Eight panel ends on a toy robot arm's upper arm show their raw edge and need a metal-looking stop, 160,000 a year in all. Each sits on a cross-shaped axle, 4.75 mm across with 1.8 mm ribs, that stands 8 mm out of the panel's end. With zero at the axle's centre, x outward and y across, the panel's face follows an ellipse centred at x -2, y -15, with half-axes of 13.9 mm in x and 18.9 mm in y. A beam's face lies at x -4.1. At the tightest ends another beam fills all that is below y -4.3 and inside x 3.9, and other trim begins at y -12.3. Loads are knocks only.

One shape has to suit all eight ends, so the tightest one draws it. The block round the axle is flat at x -3.8 and y -3.8, which clears the two beams by 0.3 and 0.5 mm. From there a horn reaches round the outside of the second beam, following the panel, and stops at y -8, well short of the next trim.

The outer edge is three straight facets that stay within about 0.5 mm of the panel's ellipse. They look like machined flats once painted.

It is a plain prism, 7.8 mm thick to fill the axle's 8 mm. The tool therefore parts through the middle with no slides. The cross hole is tightest there, 4.72 mm across the tips, and drafts open both ways. ABS is used because it moulds cleanly and takes the silver spray.

The part in FreeCAD (millimetres):

```python
"""Silver edge cap."""

import math
import FreeCAD as App
import Part
from FreeCAD import Vector

M = 8  # one module: the hole pitch
BEAM_T = 7.8
CROSS_D, CROSS_RIB = 4.72, 1.82  # cross hole: the flanks slide and drive
DRAFT = 0.6
EDGE_CAP = [(-3.8, 3.8), (1, 3.8), (5, 1.4), (8.6, -3.2), (10.2, -7.4), (8.4, -8), (4.6, -3.8), (-3.8, -3.8)]
X, Y, Z = Vector(1, 0, 0), Vector(0, 1, 0), Vector(0, 0, 1)


def lean(depth):
    return depth * math.tan(math.radians(DRAFT))


def drafted_body(outline, half):
    """The outline at z = 0, drawn in by the draft towards both faces."""
    inset = lean(half)
    count = len(outline)
    inward = [Z.cross(outline[(i + 1) % count] - outline[i]).normalize() for i in range(count)]
    faces, rim, top, bottom = [], [], [], []
    for i, p in enumerate(outline):
        before, after = inward[i - 1], inward[i]
        corner = p + (before + after) * (inset / (1 + before.dot(after)))
        bottom.append(corner - Z * half)
        if before.cross(after).z < 0:  # the upper half is rounded at the inner corner
            start = p + before * inset + Z * half
            middle = p + (before + after).normalize() * inset + Z * half
            end = p + after * inset + Z * half
            rim.append(Part.Arc(start, middle, end).toShape())
            angle = math.degrees(before.getAngle(after))
            faces.append(Part.LineSegment(p, end).toShape().revolve(p, Z, angle))
        else:
            start = end = corner + Z * half
        top.append((start, end))

    for i, p in enumerate(outline):
        j = (i + 1) % count
        q = outline[j]
        start, end = top[i][1], top[j][0]
        rim.append(Part.LineSegment(start, end).toShape())
        faces.append(Part.Face(Part.makePolygon([p, q, end, start, p])))
        faces.append(Part.Face(Part.makePolygon([p, q, bottom[j], bottom[i], p])))

    faces.append(Part.Face(Part.Wire(Part.sortEdges(rim)[0])))
    faces.append(Part.Face(Part.makePolygon(bottom + bottom[:1])))
    return Part.Solid(Part.Shell(faces))


def cross_section(across, rib, z):
    r, h = across / 2, rib / 2
    tip = math.sqrt(r**2 - h**2)
    edges = []
    for u, v in ((X, Y), (Y, -X), (-X, -Y), (-Y, X)):
        a, b, c, d, e = [u * s + v * t + Z * z for s, t in ((h, -h), (tip, -h), (r, 0), (tip, h), (h, h))]
        edges += [
            Part.LineSegment(a, b).toShape(),
            Part.Arc(b, c, d).toShape(),
            Part.LineSegment(d, e).toShape(),
        ]
    return Part.Wire(edges)


def cross_cutters():
    """The room that the cross hole takes out; the draft opens it from its waist."""
    half = M / 2
    opening = 2 * lean(half)
    return [
        Part.makeLoft(
            [cross_section(CROSS_D, CROSS_RIB, 0), cross_section(CROSS_D + opening, CROSS_RIB + opening, z)],
            True,
            True,
        )
        for z in (half, -half)
    ]


outline = [Vector(x, y, 0) for x, y in EDGE_CAP[::-1]]

part = drafted_body(outline, BEAM_T / 2)
for room in cross_cutters():
    part = part.cut(room)

result = part
Part.show(result)
```
